The calf of a prosthetic knee needs a removable back cover over its battery and board. Measure down from the knee axis, rearward from it, and sideways from the mid-plane. The frame's back, 19 mm behind, has M3 threads 53 mm down at ±16 and 114 mm down at the middle. Side covers end at ±26.7 mm, narrowing from 58 mm down to ±22 at 200. The cover runs from 39 to 183 mm down. The battery, 34.5 mm wide and 53 mm tall, is centred 145.5 mm down with its back 31.5 mm behind; a 5 mm foam pad on it must be squeezed by a third. On the middle line sit a 2.8 mm light pipe at 44.5, a 7.6 mm button at 54, its 11 mm flange seated 23.5 mm behind, and an M8 charging socket at 73, its seat 29.5 mm behind, under a 12.2 mm cap whose 2.4 mm stud snaps in 12.5 mm aside. Rain, sun, -10 to 40 °C; 1,500 a year.

Sunlight and rain suit ASA, and 1,500 curved covers a year with this many fittings justify an injection mould. The wall is 2.2 mm. Every boss and hole points rearward, so the mould opens along one line without slides; bosses and wells have 1 degree of draft.

Low down, the panel bulges to 37 mm behind the axis. Its inside then lies 34.8 mm behind, which leaves 3.3 mm for the 5 mm foam and so holds the battery. Three bosses stand on the frame, each with a 2 mm floor under its screw head in a 6.4 mm well.

The socket sits in a 13 mm well with an 8.2 mm hole in its floor, so its cap lies half sunk. Beside it a 2.6 mm hole takes the cap's stud. Button and light pipe have their own collars. The long edges lean in by 0.6 degrees for the mould, and so keep 0.2 to 0.3 mm from the side covers.

The part in FreeCAD (millimetres):

```python
"""Rear panel."""

import math
import FreeCAD as App
import Part
from FreeCAD import Vector

CLEAR = {2: 2.4, 3: 3.4, 4: 4.5, 5: 5.5, 6: 6.6, 8: 9}
FRAME_BACK = -19
LED_Z = -44.5
LIGHT_PIPE = (3, 9.5)
POWER_Z = -54
POWER_D = 7.6
POWER_X = -23.5
SOCKET_Z, SOCKET_X, SOCKET_WELL = -73, -29.5, 13
TETHER = (12.5, 3.6, 3.9, 1)
TETHER_STUD = (2.4, 3.4)
WALL, SEAM_GAP, DRAFT = 2.2, 0.1, 1
COVER_END, COVER_MID = -183, 3
COVER_ROWS = [  # z, back, front, half width, fullness (front, back)
    (34, -6, 17, 21.5, (3.6, 4)), (31.8, -12, 23.5, 26.4, (3.6, 4)), (29, -18, 28.5, 30, (3.6, 4)), (24.5, -24, 33.5, 33, (3.5, 4)),
    (17.5, -29.5, 37.8, 35.3, (3.4, 4)), (8, -33.2, 40.7, 36.6, (3.4, 4)), (-2, -34, 41.5, 37, (3.3, 4)), (-12, -32, 41.2, 36.7, (3.3, 4)),
    (-22, -27.5, 40.4, 36, (3.2, 4)), (-32, -24.5, 39.5, 35.4, (3.2, 4)), (-42, -24.5, 38.6, 34.8, (3.1, 4)), (-58, -28.5, 37.2, 33.9, (3.1, 3.6)),
    (-72, -33, 36, 33.1, (3, 3.2)), (-88, -35, 34.6, 32.2, (3, 3)), (-105, -34, 33.1, 31.2, (3, 3)), (-125, -31.5, 31.3, 30, (3, 3)),
    (-155, -27.5, 28.3, 28, (3.1, 3.1)), (COVER_END, -24, 25, 26, (3.2, 3.2))]
HUMP_ROWS = [(-100, -26, 15), (-112, -33.5, 20.5), (-124, -36.5, 21.5), (-140, -37, 21.5), (-160, -37, 21.5), (-173, -36, 21.5), (-179, -32.5, 19.5), (COVER_END, -27.5, 17)]  # z, back, half width
SEAM = [(26.7, 50), (26.7, -58), (22, -200)]  # y, z of the side shells' edge
PANEL_TOP = -39
PANEL_SCREWS = [(FRAME_BACK, -16, -53), (FRAME_BACK, 16, -53), (FRAME_BACK, 0, -114)]
WELL_D, WELL_WALL, WELL_FLOOR = 6.4, 1.5, 2
FORWARD = Vector(1, 0, 0)
BACKWARD = Vector(-1, 0, 0)


def tan(degrees):
    return math.tan(math.radians(degrees))


def bisect(values, value):
    """The place in the sorted values just after those that are not above value."""
    low, high = 0, len(values)
    while low < high:
        middle = (low + high) // 2
        if value < values[middle]:
            high = middle
        else:
            low = middle + 1
    return low


def spline(points, start, end):
    """A smooth cubic edge through points at parameters 0, 1, 2..., with the slopes start and end."""
    slopes, shares = [start], [0.0]
    for a, b in zip(points, points[2:]):
        shares.append(1 / (4 - shares[-1]))
        slopes.append(((b - a) * 3 - slopes[-1]) * shares[-1])
    slopes.append(end)
    for i in range(len(points) - 2, 0, -1):
        slopes[i] = slopes[i] - slopes[i + 1] * shares[i]
    poles = [points[0], points[0] + start * (1 / 3)]
    for i in range(1, len(points) - 1):
        poles.append(points[i] * 2 - points[i + 1] + slopes[i] * (2 / 3) + slopes[i + 1] * (1 / 3))
    poles += [points[-1] - end * (1 / 3), points[-1]]
    curve = Part.BSplineCurve()
    curve.buildFromPolesMultsKnots(poles, [4] + [1] * (len(points) - 2) + [4], [float(i) for i in range(len(points))], False, 3)
    return curve.toShape()


def outline(x, y0, y1, z0, z1, n, mid):
    """The section across X at x: y0 to y1 wide at height mid, z0 to z1 high. n: 2 an ellipse, 6 nearly square, as (above, below)."""
    y, half, halves = (y0 + y1) / 2, (y1 - y0) / 2, []
    for high, power in zip((z1 - mid, z0 - mid), n):
        turns = [k * math.pi / 400 for k in range(401)]
        rise = [abs(math.sin(t)) ** (2 / power) if 0 < k < 400 else 0 for k, t in enumerate(turns)]
        fine = [Vector(x, y + half * math.copysign(abs(math.cos(t)) ** (2 / power), math.cos(t)), mid + high * r) for t, r in zip(turns, rise)]
        run = [0.0]
        for a, b in zip(fine, fine[1:]):
            run.append(run[-1] + (b - a).Length)
        points = [fine[0]]
        for k in range(1, 12):
            s = run[-1] * k / 12
            i = bisect(run, s) - 1
            points.append(fine[i] + (fine[i + 1] - fine[i]) * ((s - run[i]) / (run[i + 1] - run[i])))
        points.append(fine[-1])
        if high < 0:
            points.reverse()  # the lower half leads back to the start
        ways = [Vector(0, 0, math.copysign(run[-1] / 12, way * high)) for way in (1, -1)]
        halves.append(spline(points, *ways))
    return Part.Wire(halves)


def even(rows, count):
    """Rows at even steps, on curves that pass through the given ones and never overshoot them."""
    flat = [(*r[:5], *r[5], r[6]) for r in rows]
    steps = [math.hypot(b[0] - a[0], max(abs(v - u) for u, v in zip(a[1:5], b[1:5]))) for a, b in zip(flat, flat[1:])]
    rates = [[(v - u) / h for u, v in zip(a, b)] for a, b, h in zip(flat, flat[1:], steps)]
    slopes = [rates[0], *([2 * p * q / (p + q) if p * q > 0 else 0 for p, q in zip(a, b)] for a, b in zip(rates, rates[1:])), rates[-1]]
    out = []
    for i in range(count):
        s, k = i * sum(steps) / (count - 1), 0
        while k < len(steps) - 1 and s > steps[k]:
            s, k = s - steps[k], k + 1
        t, h = s / steps[k], steps[k]
        r = [(1 + 2 * t) * (1 - t) ** 2 * a + t * (1 - t) ** 2 * h * p + t * t * (3 - 2 * t) * b + t * t * (t - 1) * h * q for a, b, p, q in zip(flat[k], flat[k + 1], slopes[k], slopes[k + 1])]
        out.append((*r[:5], (r[5], r[6]), r[7]))
    return out


def body(rows, wall, count, at):
    """A smooth solid along X through rows (x, y0, y1, z0, z1, n, mid). With wall: the room inside it."""
    rows = even(rows, count)
    solid = Part.makeLoft([outline(*r) for r in (inset(rows, wall) if wall else rows)], True, False, False, 8)
    solid.Placement = at
    return solid


def inset(rows, wall):
    """The rows of a surface that lies wall further in, square to the four lines that the rows draw."""
    sides = []
    for i, way in ((1, 1), (2, -1), (3, 1), (4, -1)):
        line = []
        for k, r in enumerate(rows):
            a, b = rows[max(k - 1, 0)], rows[min(k + 1, len(rows) - 1)]
            slant = math.atan2(b[i] - a[i], b[0] - a[0])
            line.append((r[0] - way * wall * math.sin(slant), r[i] + way * wall * math.cos(slant)))
        sides.append(line)
    x0, x1 = max(s[0][0] for s in sides), min(s[-1][0] for s in sides)
    out = []
    for r in rows:
        x = x0 + (x1 - x0) * (r[0] - rows[0][0]) / (rows[-1][0] - rows[0][0])
        sizes = []
        for line in sides:
            k = min(max(bisect([p[0] for p in line], x), 1), len(line) - 1)
            (xa, a), (xb, b) = line[k - 1], line[k]
            sizes.append(a + (b - a) * (x - xa) / (xb - xa))
        out.append((x, *sizes, *r[5:]))
    return out


ALONG_SHIN = App.Placement(Vector(0, 0, 0), App.Rotation(Vector(0, 1, 0), 90))  # X points down, Z forward


def calf(wall=0):
    rows = [(-z, -half, half, back, front, n, COVER_MID) for z, back, front, half, n in COVER_ROWS]
    if wall > 0:
        rows[-1] = (rows[-1][0] + 2, *rows[-1][1:])
    return body(rows, wall, count=40, at=ALONG_SHIN)


def hump(wall=0):
    """The battery's bulge, low on the calf."""
    run_out = [(COVER_END - 3, HUMP_ROWS[-1][1] + 3.7, HUMP_ROWS[-1][2] - 1.9)] * (wall > 0)
    return body([(-z, -half, half, back, 0, (2.5, 6), -14) for z, back, half in HUMP_ROWS + run_out], wall, count=20, at=ALONG_SHIN)


def between_seams(x0, x1, gap):
    """What lies between the side shells from x0 outward to x1, with draft."""
    sections = []
    for x, less in ((x0, gap), (x1, gap + abs(x1 - x0) * tan(0.6))):
        points = [Vector(x, y - less, z) for y, z in SEAM] + [Vector(x, less - y, z) for y, z in SEAM[::-1]]
        sections.append(Part.makePolygon(points + points[:1]))
    return Part.makeLoft(sections, True, True)


def tapered(place, out, d, length, draft=DRAFT):
    """A cone of diameter d at place that widens toward out."""
    return Part.makeCone(d / 2, d / 2 + length * tan(draft), length, Vector(*place), out)


def wells(seats, out):
    """Bosses that stand on the frame, and the wells in them for M3 screws."""
    floors = [Vector(*seat) + out * WELL_FLOOR for seat in seats]
    bosses = [tapered(seat, out, WELL_D + 2 * WELL_WALL, 25) for seat in seats]
    return bosses, [tapered(floor, out, WELL_D, 25).fuse(Part.makeCylinder(CLEAR[3] / 2, WELL_FLOOR, Vector(*seat), out)) for seat, floor in zip(seats, floors)]


def hollow(skin, room, bosses, holes):
    return skin.cut(room).fuse(bosses).cut(holes).removeSplitter()


def rear_panel_forms():
    bosses, holes = wells(PANEL_SCREWS, BACKWARD)
    for x, z, outside, inside in ((POWER_X, POWER_Z, POWER_D + 4, POWER_D + 0.4), (POWER_X + 2.5, LED_Z, LIGHT_PIPE[0] + 2.6, LIGHT_PIPE[0])):
        bosses.append(tapered((x, 0, z), BACKWARD, outside, 12))
        holes.append(Part.makeCylinder(inside / 2, 12, Vector(x, 0, z), BACKWARD) if z == LED_Z else tapered((x, 0, z), BACKWARD, inside, 12))
    bosses.append(tapered((SOCKET_X + WALL, 0, SOCKET_Z), BACKWARD, SOCKET_WELL + 3.4, 12))
    holes.append(tapered((SOCKET_X, 0, SOCKET_Z), BACKWARD, SOCKET_WELL, 12).fuse(Part.makeCylinder(4.1, WALL, Vector(SOCKET_X, 0, SOCKET_Z), FORWARD)))
    bosses.append(tapered((SOCKET_X, TETHER[0], SOCKET_Z), BACKWARD, TETHER_STUD[0] + 3, 12))
    holes.append(tapered((SOCKET_X, TETHER[0], SOCKET_Z), BACKWARD, TETHER_STUD[0] + 0.2, 12))
    above = Part.makeBox(100, 100, 100, Vector(-50, -50, 0))
    above.Placement = App.Placement(Vector(-25, 0, PANEL_TOP), App.Rotation(Vector(0, 1, 0), -DRAFT))
    skin = between_seams(-5, -45, SEAM_GAP).cut(above).common(calf().fuse(hump()))
    within = calf(WALL / 2).fuse(hump(WALL / 2))
    return skin, calf(WALL).fuse(hump(WALL)), [boss.common(within) for boss in bosses], holes


result = hollow(*rear_panel_forms())
Part.show(result)
```
